We need the top frame of a small tracked vehicle's welded hull; five a year. It ties the walls together and carries two removable covers, which must seal against rain.

Datum: the front wall's inner face and the centreline. The side walls are 5 mm steel, 590 mm apart over their outer faces, and the frame lies on their top edges. The rear wall's inner face is at 1,200 mm.

The front cover is 560 mm wide, from 35 to 615 mm, with M8 screws 265 mm either side at 75, 175, 455 and 575 mm. It carries a turning load of about 2 kN with a tilting moment of 0.95 kN m. A drive 140 by 285 mm in plan hangs under it. The rear cover, also 560 mm wide, runs from 617 to 1,193 mm, with M6 screws 265 mm either side at 645, 820, 995 and 1,170 mm. Batteries of 138 by 229 mm go in there.

A 5 mm lead enters at the front right as seen from ahead of the vehicle, 268 mm from the centreline and outside the covers, through an M16 x 1.5 gland.

Both covers need one flat seat, so I cut the frame in one piece from 8 mm S235 plate, 590 by 1,200 mm. Strips welded together would pull out of plane and spoil the seal. The laser cuts the outline and both openings. Then the edges are broken on the mill and the screw holes tapped. The plate is welded in and powder-coated with the hull, with all its threads plugged against the powder.

The openings are 490 mm wide and 535 and 528 mm long, which passes the drive and the batteries easily. That leaves 50 mm of plate at each side, of which the covers lie on 35 mm. The screws stand 20 mm outside the opening. A 42 mm cross member between the openings gives each cover's edge 20 mm to lie on.

The tilting moment puts about 950 / 0.53 = 1.8 kN on one row of four M8 screws. Threads straight into 8 mm of steel hold that without nuts. The gland's thread sits 15 mm behind the front wall, clear of the front cover.

The model, in build123d:

```python
"""Hull frame. The deck is the front cover and the lid the rear one; both are bedded on it with a sealing tape, which is not drawn.
x points right as seen from ahead of the vehicle, y runs aft from 555 mm behind the front wall's inner face, and z runs up from the frame's underside."""

from build123d import *

SPONSON_W = 590
HULL_FRONT = -560
HULL_T = 5
HULL_REAR = 650
HULL_TOP = 476
FRAME_T = 8
HATCH_W, HATCHES = 490, ((-495, 40), (82, 610))  # from and to; deck and lid meet on the cross member between them
HATCH_SCREW_X = 265
DECK_SCREWS_Y = (-480, -380, -100, 20)
LID_SCREWS_Y = (90, 265, 440, 615)
DECK_SCREWS, LID_SCREWS = ([Pos(side * HATCH_SCREW_X, y, HULL_TOP) for side in (-1, 1) for y in ys] for ys in (DECK_SCREWS_Y, LID_SCREWS_Y))
LEAD_HOLE = (268, -540)
TUB_FRONT = HULL_FRONT + HULL_T
TUB_REAR = HULL_REAR - HULL_T

with BuildPart() as frame:
    with BuildSketch():
        with Locations((0, (TUB_FRONT + TUB_REAR) / 2)):
            Rectangle(SPONSON_W, TUB_REAR - TUB_FRONT)
        for front, rear in HATCHES:
            with Locations((0, (front + rear) / 2)):
                RectangleRounded(HATCH_W, rear - front, 20, mode=Mode.SUBTRACT)
    extrude(amount=FRAME_T)
    for d, screws in ((8, DECK_SCREWS), (6, LID_SCREWS)):
        with Locations(*[(s.position.X, s.position.Y) for s in screws]):
            Hole(d / 2)
    with Locations(LEAD_HOLE):
        Hole(16 / 2)  # M16 x 1.5 for the gland

result = frame.part
```
